Where a lifter's handlebar meets each of its two sliding rods, a joint piece is needed that also lets a push button through its middle. From the handlebar's axis, along the rod: the bar with its steel sleeve is 32 mm thick and has a 16 mm cross hole right through; the rod is a tube of 19 mm bore that slips over the piece and is held by an M4 x 8 screw from above at 43 mm; the button's 10 mm shaft, which at rest has an 8 mm neck from 31 to 46 mm to clear the screw's tip, slides 9 mm and is stopped on its return by a washer at 60 mm. Hand load is 100 N a rod, parts get wet, and the yearly number is 600.

One turned piece with two diameters answers all three neighbours. The thinner part, 15.9 mm across and 32 mm long, fills the cross hole with 0.05 mm a side, a gap that silver brazing fills. S355 takes the heat and the load.

The thicker part is 18.8 mm across, so the rod slides over it with 0.2 mm to spare. Its shoulder meets the sleeve and sets the depth. It ends at 60 mm, where its face is the button's stop, and gives the rod 44 mm of support.

The bore is 10.2 mm all through for the sliding shaft. This leaves a wall of 4.3 mm at the screw, six turns of M4 thread, tapped on one side only. Both ends are chamfered to enter easily.

CAD program (CadQuery, mm):

```python
"""Bar spigot: z runs along the rod from the handlebar's axis, and -Y is up."""

import cadquery as cq

HANDLE_D = 25
HANDLE_WALL = 3
HANDLE_BORE = HANDLE_D - 2 * HANDLE_WALL
BAR_SLEEVE_D = 32
SPIGOT_D = 16
SPIGOT_LENGTH = 60
SPIGOT_SCREW = 43
BUTTON_HOLE = 10.2

screw_hole = (
    cq.Workplane("XZ", origin=(0, 0, SPIGOT_SCREW))
    .circle(4 / 2)
    .extrude(HANDLE_D)
)

result = (
    cq.Workplane("XY", origin=(0, 0, -BAR_SLEEVE_D / 2))
    .circle((SPIGOT_D - 0.1) / 2)
    .extrude(BAR_SLEEVE_D)
    .faces(">Z")
    .workplane()
    .circle((HANDLE_BORE - 0.2) / 2)
    .extrude(SPIGOT_LENGTH - BAR_SLEEVE_D / 2)
    .faces("<Z or >Z")
    .edges()
    .chamfer(0.8)
    .faces(">Z")
    .workplane()
    .hole(BUTTON_HOLE)
    .cut(screw_hole)
)
```
